Closing plate for either end of a welding gantry's box boom.
- The box measures 500 mm wide and 550 mm high outside; the plate ends flush with it.
- A fitter must be able to put an arm and a lamp inside.
- A removable cover, 370 wide and 380 high, closes that access. Its four M6 screws sit on a 340 mm square, centred on the box.
- A load hung beside the boom twists it with about 4 kN m.
- Spatter and grinding dust must stay out.
- Two per gantry, so 24 a year.

The plate has two jobs that pull against each other: it keeps the box square under twist, and it must let an arm in. I make the opening 300 by 340, which leaves at least 100 mm of plate on every side.

The cover then overlaps the opening by 35 mm at the sides and 20 mm above and below. The screws sit near the opening's corners, so those corners get a 60 mm radius. This leaves about 37 mm of steel between the opening and each thread, and avoids a sharp corner where the twist would start a crack.

S355, 10 mm thick, gives an M6 screw ten turns without nuts, which nobody could reach behind a closed box. Outline, opening and holes are laser cut in one setting; the four threads are then tapped. The laser leaves the opening's edges sharp, front and back, and these would gash the arm that reaches through. Both therefore get a 0.5 mm chamfer all round, cut before the plate is welded to the box, while its back can still be reached.

CAD program (build123d, mm):

```python
"""Boom end."""

from build123d import *

def grid(dx, dy, x=0, y=0):
    """The four corners of a hole pattern."""
    return [(x + i * dx / 2, y + j * dy / 2) for i in (-1, 1) for j in (-1, 1)]


COLUMN_D = 500
BOOM_H = 550
BOOM_T = 10
HAND_HOLE = (300, 340)
HAND_SCREWS = grid(340, 340)
EDGE_BREAK = 0.5  # on the opening's edges, which an arm meets


def plate(outline, t, z=0, r=0, on=Plane.XY, mode=Mode.ADD):
    with BuildSketch(on.offset(z)) as shape:
        with BuildLine():
            Polyline(*outline, close=True)
        make_face()
        if r:
            fillet(shape.vertices(), r)
    extrude(shape.sketch, amount=t, dir=on.z_dir, mode=mode)


def slab(w, h, t, x=0, y=0, **more):
    plate([(x - w / 2, y - h / 2), (x + w / 2, y - h / 2), (x + w / 2, y + h / 2), (x - w / 2, y + h / 2)], t, **more)


def window(w, h, t, x=0, y=0, r=25):
    slab(w, h, t, x, y, r=r, mode=Mode.SUBTRACT)


def rounds(d, spots, z0, z1, on=Plane.XY, mode=Mode.ADD):
    with Locations(*[on.location * Pos(x, y, (z0 + z1) / 2) for x, y in spots]):
        Cylinder(d / 2, abs(z1 - z0), mode=mode)


def holes(d, spots, z0, z1, on=Plane.XY):
    rounds(d, spots, z0, z1, on, Mode.SUBTRACT)


def moved(spots, x=0, y=0):
    return [(u + x, v + y) for u, v in spots]


def hand_hole(x, y, t):
    window(*HAND_HOLE, t, x, y, r=60)
    holes(6, moved(HAND_SCREWS, x, y), 0, t)


with BuildPart() as p:
    slab(COLUMN_D, BOOM_H, BOOM_T, y=BOOM_H / 2)
    hand_hole(0, BOOM_H / 2, BOOM_T)
    # On each face the opening is the longest inner wire; the others are the threads.
    rims = [max(face.inner_wires(), key=lambda wire: wire.length) for face in p.faces().filter_by(Axis.Z)]
    chamfer([edge for rim in rims for edge in rim.edges()], EDGE_BREAK)

result = p.part
```
